Slip-on silencers are held on a small engine's two exhaust pipes by springs, two to a pipe, and each spring needs an anchor; 400 a year. The pipe is stainless steel, 35 mm outside, with a 1 mm wall. The spring pulls along the pipe, toward its open end, with 40 N. Its end must hook in and out by hand, clear of the pipe. The anchor gets as hot as the exhaust, shakes with the engine, and may not pierce the pipe.

A loop of wire does this with no loose piece. I bend 4 mm wire of 304, which welds to the stainless pipe and doesn't scale away.

Two straight feet, 8 mm long and 12 mm apart, lie along the pipe, and both touch its curve. They give two long TIG seams on the thin wall instead of one hot spot. From there both wires bend outward and rise at 35° toward the open end for 9 mm, and a half circle joins them.

The loop's end stands about 15 mm out from the feet, which leaves room for the spring's end. 40 N at that distance is 600 N mm, shared by two wires of 6.28 mm³ section modulus: about 48 MPa. The welds leave the wire soft, and soft 304 yields at about 90 MPa at 550 °C. Wire of 3 mm, with 2.65 mm³, would be at 113 MPa, a quarter over, and would sag toward the open end. Every bend has a radius of one and a half times the wire: 6 mm.

The part in FreeCAD (millimetres):

```python
"""Spring hook. A loop for a silencer's spring; its two feet lie along the pipe."""

import math
import FreeCAD as App
import Part
from FreeCAD import Vector

DOWN = Vector(0, 0, -1)
LEFT = Vector(0, 1, 0)
RIGHT = Vector(0, -1, 0)
BOTH = (1, -1)

HOOK_D = 4  # the welds leave the wire soft, and 3 would yield when hot
HOOK_FOOT, HOOK_BEND, HOOK_LEG, HOOK_R, HOOK_RISE = 8, 6, 9, 6, 35


def rod(start, way, d, length):
    return Part.makeCylinder(d / 2, length, start, way)


def bend(start, way, d, centre, axis, degrees):
    profile = Part.Face(Part.Wire(Part.makeCircle(d / 2, start, way)))
    return profile.revolve(centre, axis, degrees)


rise = math.radians(HOOK_RISE)
way = Vector(math.cos(rise), 0, math.sin(rise))
normal = Vector(-math.sin(rise), 0, math.cos(rise))
knee = Vector(HOOK_BEND, 0, 0) + normal * HOOK_BEND

parts = []
for s in BOTH:
    foot = Vector(0, s * HOOK_R, 0)
    parts.append(rod(foot, DOWN, HOOK_D, HOOK_FOOT))
    parts.append(bend(foot, Vector(0, 0, 1), HOOK_D, Vector(HOOK_BEND, 0, 0), LEFT, 90 - HOOK_RISE))
    parts.append(rod(knee + LEFT * (s * HOOK_R), way, HOOK_D, HOOK_LEG))
tip = knee + way * HOOK_LEG
parts.append(bend(tip + RIGHT * HOOK_R, way, HOOK_D, tip, normal, 180))

result = parts[0].multiFuse(parts[1:])
Part.show(result)
```
